Design the hollow hub of a worm wheel, which turns a customer's shaft at 50 rpm. All positions are from its middle plane.

The shaft is 25 mm with an 8 mm key; the bore is H7, the keyway reaches 28.3 mm, and the hub is 92 mm long. Two bearings, 40 x 68 x 15, have their inner faces at 22 mm on each side. Two 40 mm lip seals run on the hub between 38 and 45 mm. A bronze toothed rim, 15 mm wide and centred, surrounds the hub; its tooth roots come down to a radius of 37 mm. The hub must turn this rim and hold it sideways.

Torque is 45 Nm either way, and a 3 kN radial load acts 43.5 mm from the middle. The hub runs in oil. Quantity: 4,000 a year.

The hub needs a hard-wearing seal track, stiffness and a shape that grips the rim, so I sand-cast it in iron and machine the fits.

A web 65 mm across and 10 mm thick carries the rim, leaving over 4 mm of bronze under the tooth roots. Six notches of 5 mm radius cut into its edge. The bronze is cast round the web and fills them: 45 Nm at about 30 mm is 1,500 N, or 250 N a notch, about 6 MPa. Bronze lapping the web's faces holds the rim sideways.

The mould parts through the middle of the web, and both halves are drafted away from it. The ends are ground to 40.01 mm, for a press fit in the bearings and as seal tracks. The cast barrel between them is left larger and forms the bearing shoulders at 22 mm. At the keyway's corners 3.7 mm of iron remains under the bearings. The through bore lets a broach pass.

CAD program (FreeCAD, mm):

```python
"""Wheel hub."""

import math

import FreeCAD as App
import Part
from FreeCAD import Vector

DRAFT = 1.5
POCKET_DRAFT = 3
SAND_STOCK = 2
HUB_L = 92
OUT_BEARING = (40, 68, 15)  # 6008
OUT_BEARING_Y = 22
TIGHT = 0.01  # k5 journals, over the bearing's bore
WEB_D = 65
WEB_T = 10
LUGS = 6
NOTCH_D = 10
HUB_CAST_D = 44
HUB_BORE, HUB_KEY_W, HUB_KEY_TOP, HUB_CHAMFER = 25, 8, 15.8, 0.8  # DIN 6885: 25 H7, keyway 8 to 28.3


def section(points):
    """Half the section of a round piece, from its (r, z) corners."""
    corners = [Vector(r, 0, z) for r, z in points]
    return Part.Face(Part.makePolygon(corners + corners[:1]))


def turned(points):
    return section(points).revolve(Vector(0, 0, 0), Vector(0, 0, 1), 360)


def peg(d, tip, root, draft=DRAFT):
    """A round boss or core on Z: d across at its tip, wider toward its root."""
    height = abs(root - tip)
    root_r = d / 2 + height * math.tan(math.radians(draft))
    return Part.makeCone(d / 2, root_r, height, Vector(0, 0, tip), Vector(0, 0, root - tip))


def polar(r, angle):
    return Vector(r * math.cos(math.radians(angle)), r * math.sin(math.radians(angle)), 0)


def bolt_circle(d, count, start):
    return [polar(d / 2, start + 360 * k / count) for k in range(count)]


OUT_R = (OUT_BEARING[0] + TIGHT) / 2
HUB_END = [(HUB_BORE / 2, HUB_L / 2), (OUT_R - 0.9, HUB_L / 2), (OUT_R, HUB_L / 2 - 1.5), (OUT_R, OUT_BEARING_Y), (HUB_CAST_D / 2 + 2, OUT_BEARING_Y)]


def hub_casting():
    # Parted through its web, whose notches lock the rim
    web = peg(WEB_D, WEB_T / 2, 0, POCKET_DRAFT)
    cast = web.fuse(peg(HUB_CAST_D, HUB_L / 2 + SAND_STOCK, 0)).removeSplitter()
    web_edges = [e for e in cast.Edges if abs(e.CenterOfMass.z - WEB_T / 2) < 0.01]
    cast = cast.makeFillet(3, [min(web_edges, key=lambda e: e.Length)])
    notch = peg(NOTCH_D, 0, WEB_T, POCKET_DRAFT)
    cast = cast.cut([notch.translated(at) for at in bolt_circle(WEB_D + 2, LUGS, 30)])
    return cast.fuse(cast.mirror(Vector(0, 0, 0), Vector(0, 0, 1))).removeSplitter()


half = [(HUB_BORE / 2, HUB_L / 2 - HUB_CHAMFER), (HUB_BORE / 2 + HUB_CHAMFER, HUB_L / 2), *HUB_END[1:], (WEB_D, OUT_BEARING_Y)]
hub = hub_casting().common(turned(half + [(r, -z) for r, z in half[::-1]]))
keyway = Part.makeBox(HUB_KEY_TOP, HUB_KEY_W, HUB_L, Vector(0, -HUB_KEY_W / 2, -HUB_L / 2))
hub = hub.cut(keyway).removeSplitter()

result = hub
Part.show(result)
```
